In a small loader's arm, a 20 mm pin carries the rocker that tips the bucket. One end of the pin sits in a side plate only 6 mm thick, of weldable structural steel, and takes up to about 12 kN there. This piece adds width to that seat on the plate's outer face. It also carries a keeper, a 4 mm plate that enters a slot in the pin and stops it from turning or walking out. From the pin's axis, the keeper reaches out to 29 mm and is 34 mm wide; its two M6 screws, 10 mm long, lie 21 mm out and 9 mm to each side. The arm works outdoors, in mud. The yearly need is 20.

On the side plate alone the pin would press with 12 kN / (20 x 6 mm) = 100 MPa. Another 8 mm of width brings that down to about 43 MPa.

The same 8 mm gives the keeper's screws their thread: they reach 6 mm past the keeper. So one piece does both jobs. It is round about the pin, with a 19 mm radius, and runs out on one side to a straight end 31 mm from the axis and 36 mm wide, just larger than the keeper.

It is laser-cut from S355, which welds to the arm without trouble, and tumbled, since its edges stay exposed. The pin hole is reamed after welding, in line with the seat on the arm's other side. Two separately finished holes would not line up well enough for a straight pin. The M6 threads are cut then too.

CAD program (CadQuery, mm):

```python
"""Keeper boss. Widens the left seat of the rocker pin, and carries its keeper"""

import math
import cadquery as cq

PIN_D = 20
KEEPER_SCREWS = [(21, -9), (21, 9)]
PIN_BOSS_D = 38
PIN_BOSS_T = 8

# where the straight flanks leave the round boss
way = math.atan2(18, 31) + math.acos(PIN_BOSS_D / 2 / math.hypot(31, 18))
tx, ty = PIN_BOSS_D / 2 * math.cos(way), PIN_BOSS_D / 2 * math.sin(way)

boss = (
    cq.Workplane("XY")
    .moveTo(tx, ty)
    .threePointArc((-PIN_BOSS_D / 2, 0), (tx, -ty))
    .lineTo(31, -18)
    .lineTo(31, 18)
    .close()
    .extrude(PIN_BOSS_T)
    .edges("|Z and >X")
    .fillet(6)
    .faces(">Z")
    .workplane(origin=(0, 0, 0))
    .hole(PIN_D)
    .faces(">Z")
    .workplane(origin=(0, 0, 0))
    .pushPoints(KEEPER_SCREWS)
    .hole(6)
)

result = boss
```
